Two 20 mm plates of a log grapple's jaw stand with their facing sides 85 mm apart, and a swinging tie works between them. This part braces the plates against each other on the jaw's pivot axis. One plate has no pivot pin of its own and is pushed sideways to that axis by up to an estimated 265 kN, so it must lean on the other through this part. With the jaws fully open, the tie's edge comes to almost 53 mm from the axis. After welding, a boring bar runs along the axis to finish the 70 mm holes in both plates. Quantity: 300 a year.

A plain tube turned from S355 fits between the plates, and its 85 mm length keeps their spacing while they are welded.

The outside is 100 mm, which leaves between 2 and 3 mm to the tie with the jaws open. The bore is 80 mm, 5 mm clear all round of the 70 mm holes, so the boring bar passes without cutting here.

The wall is 10 mm. If the sleeve took the whole 265 kN in shear, its section of 2,827 mm² would see 94 MPa on average, about twice that at the peak. Across the 85 mm gap the same force also bends the sleeve. With both ends held square by the plates, each sees 265 kN × 42.5 mm = 11.3 kNm, which is 194 MPa on a section modulus of 57,960 mm³, against a yield of 355 MPa. If one end could tilt freely, the other would see 389 MPa and yield, so the sleeve is welded all round to both plates. Edges are chamfered 1 mm.

CAD program (FreeCAD, mm):

```python
"""Spacer sleeve."""

import FreeCAD as App
import Part
from FreeCAD import Vector

PIVOT_D = 70
BUSH_WALL = 5
SIDE_GAP = 3
LEAD_IN = 1
FRAME_T, FRAME_Y = 15, 230
BOSS_LONG = 51
LUG_T = 20
LUG_Y = FRAME_Y - FRAME_T - BOSS_LONG - SIDE_GAP  # outer faces of the side lugs
MIDDLE_LUG_Y = -36  # its far face
SLEEVE_D = 100
SPACER_L = LUG_Y + MIDDLE_LUG_Y - 2 * LUG_T


def turn(profile):
    """Revolves (diameter, z) corners about Z."""
    points = [Vector(d / 2, 0, z) for d, z in profile]
    face = Part.Face(Part.makePolygon(points + points[:1]))
    return face.revolve(Vector(0, 0, 0), Vector(0, 0, 1), 360)


def tube_profile(d, bore, length, edge=LEAD_IN):
    return [(bore + 2 * edge, 0), (d - 2 * edge, 0), (d, edge), (d, length - edge), (d - 2 * edge, length), (bore + 2 * edge, length), (bore, length - edge), (bore, edge)]


d = SLEEVE_D
bore = PIVOT_D + 2 * BUSH_WALL
length = SPACER_L

tube = turn(tube_profile(d, bore, length))

result = tube
Part.show(result)
```
